In a hollow gearhead this wheel takes the motor's drive to a central gear. It should be replaceable alone, so that other ratios can be built. Heights z run toward the motor.
- Pinion: 28 teeth, module 1.5, 20°, z 92 to 103; axes 91.5 mm apart.
- Central gear: a 70.96 mm drum ending at z 99, with eight M4 threads in its face on 31.75 mm radius and a 56 mm bore.
- Bearing: 80 × 100 × 10 mm, z 107 to 117, inner ring on this part.
- A 55 mm tube runs through the middle.
- Crankshafts end at z 89 below; the housing's bearing boss starts at z 105 above.
- 76 N m in an emergency stop; about 800 rpm at most.
- 1,000 a year.

A wheel bolted to the drum can be changed for another ratio without scrapping the central gear. The axes fix 122 teeth in all, so it has 94.

The stop puts 76 / 0.0705 = 1,080 N on a tooth. A 9 mm face bends at about 180 MPa, which carburised 16MnCr5 takes. The wheel is turned from a slug and hobbed; pilot and bearing seat are ground in one holding, so that the central gear and the bearing share an axis.

A 71 mm socket fits over the drum and stops on a 5 mm web. Eight M4 screws of class 12.9 pass through the web. At about 6 kN each they hold 8 × 6 × 0.12 × 31.75 = 180 N m by friction.

Their heads sit in a 74 mm pocket inside the bearing seat, so the screws need no extra length. An 85 mm shoulder locates the bearing's inner ring.

The part in CadQuery (millimetres):

```python
"""Large wheel."""

import cadquery as cq
from math import acos, cos, degrees, hypot, radians, sin, tan

PRESSURE_ANGLE = 20
INPUT_MODULE = 1.5
WHEEL_TEETH = 94
INPUT_BACKLASH = 0.06
LEAD, BREAK = 0.5, 0.3  # lead-in chamfer, broken edge
SNUG = 0.01
CLEAR = {4: 4.5, 5: 5.5, 6: 6.6, 8: 9, 10: 11}
UPPER_BEARING = (80, 100, 10)  # 6816
WHEEL_Z, WHEEL_W = 93, 9
BEARING_Z = 107  # the bearing's lower face, on the shoulder
CENTRE_BORE_D = 56
DRUM_D, DRUM_Z = 71, 99
WHEEL_SCREWS = 8
WHEEL_SCREW_R = (CENTRE_BORE_D + DRUM_D) / 4
WHEEL_WEB_Z, WHEEL_BORE_D, WHEEL_POCKET_D, WHEEL_SHOULDER_D = 104, CENTRE_BORE_D, 74, 85


def polar(r, angle):
    return (r * cos(radians(angle)), r * sin(radians(angle)))


def evenly(count, start=0):
    return [start + 360 * k / count for k in range(count)]


def chamfered(corners):
    """The corners of a section as plain points, each chamfer as two."""
    points = []
    for k, (r, z, *size) in enumerate(corners):
        if not size:
            points.append((r, z))
            continue
        for r1, z1, *_ in (corners[k - 1], corners[(k + 1) % len(corners)]):
            share = size[0] / hypot(r1 - r, z1 - z)
            points.append((r + (r1 - r) * share, z + (z1 - z) * share))
    return points


def facing_up(z):
    return cq.Workplane("XY", origin=(0, 0, z))


def tip_r(module, teeth):
    return module * (teeth / 2 + 1)


def tooth_flank(module, teeth, thinning, tip, count):
    """One flank of an involute tooth from root to tip, as (radius, degrees from the tooth's middle)."""
    angle = radians(PRESSURE_ANGLE)
    pitch_r = module * teeth / 2
    base_r, root_r = pitch_r * cos(angle), pitch_r - 1.25 * module
    half = 90 / teeth + degrees(tan(angle) - angle - thinning / (2 * pitch_r))
    start = max(base_r, root_r + 0.25 * module)
    flank = []
    for k in range(count + 1):
        r = start + (tip - start) * (k / count) ** 1.5
        roll = acos(base_r / r)
        flank.append((r, half - degrees(tan(roll) - roll)))
    return [(root_r, flank[0][1] + degrees(0.2 * module / root_r)), *flank]


def gear(module, teeth, thinning, tip, z, width):
    """Involute teeth, the first on +x."""
    (root_r, root_a), (low_r, low_a), (mid_r, mid_a), (top_r, top_a) = tooth_flank(module, teeth, thinning, tip, 2)
    outline = facing_up(z).moveTo(*polar(root_r, -root_a))
    for turn in evenly(teeth):
        outline = (
            outline
            .lineTo(*polar(low_r, turn - low_a))
            .threePointArc(polar(mid_r, turn - mid_a), polar(top_r, turn - top_a))
            .threePointArc(polar(top_r, turn), polar(top_r, turn + top_a))
            .threePointArc(polar(mid_r, turn + mid_a), polar(low_r, turn + low_a))
            .lineTo(*polar(root_r, turn + root_a))
            .threePointArc(polar(root_r, turn + 180 / teeth), polar(root_r, turn + 360 / teeth - root_a))
        )
    return outline.close().extrude(width)


UPPER_SEAT_Z = BEARING_Z + UPPER_BEARING[2]


def tooth_gaps(module, teeth, thinning, z, width):
    """What the hob takes from a blank."""
    tip = tip_r(module, teeth)
    return (
        facing_up(z)
        .circle(tip + module)
        .extrude(width)
        .cut(gear(module, teeth, thinning, tip + 0.1, z, width))
    )


WHEEL_TIP_R = tip_r(INPUT_MODULE, WHEEL_TEETH)
WHEEL_OUTSIDE = [
    (WHEEL_TIP_R, WHEEL_Z, LEAD), (WHEEL_TIP_R, WHEEL_Z + WHEEL_W, LEAD), (WHEEL_SHOULDER_D / 2, WHEEL_Z + WHEEL_W), (WHEEL_SHOULDER_D / 2, BEARING_Z, BREAK),
    ((UPPER_BEARING[0] + SNUG) / 2, BEARING_Z), ((UPPER_BEARING[0] + SNUG) / 2, UPPER_SEAT_Z, LEAD)]
WHEEL_INSIDE = [
    (DRUM_D / 2, WHEEL_Z, LEAD), (DRUM_D / 2, DRUM_Z), (WHEEL_BORE_D / 2, DRUM_Z), (WHEEL_BORE_D / 2, WHEEL_WEB_Z), (WHEEL_POCKET_D / 2, WHEEL_WEB_Z), (WHEEL_POCKET_D / 2, UPPER_SEAT_Z, LEAD)]

screw_holes = (
    facing_up(DRUM_Z)
    .polarArray(WHEEL_SCREW_R, 0, 360, WHEEL_SCREWS)
    .circle(CLEAR[4] / 2)
    .extrude(WHEEL_WEB_Z - DRUM_Z)
)

wheel = (
    cq.Workplane("XZ")
    .polyline(chamfered(WHEEL_OUTSIDE + WHEEL_INSIDE[::-1]))
    .close()
    .revolve(360, (0, 0, 0), (0, 1, 0))
    .cut(tooth_gaps(INPUT_MODULE, WHEEL_TEETH, INPUT_BACKLASH, WHEEL_Z, WHEEL_W))
    .cut(screw_holes)
)

result = wheel
```
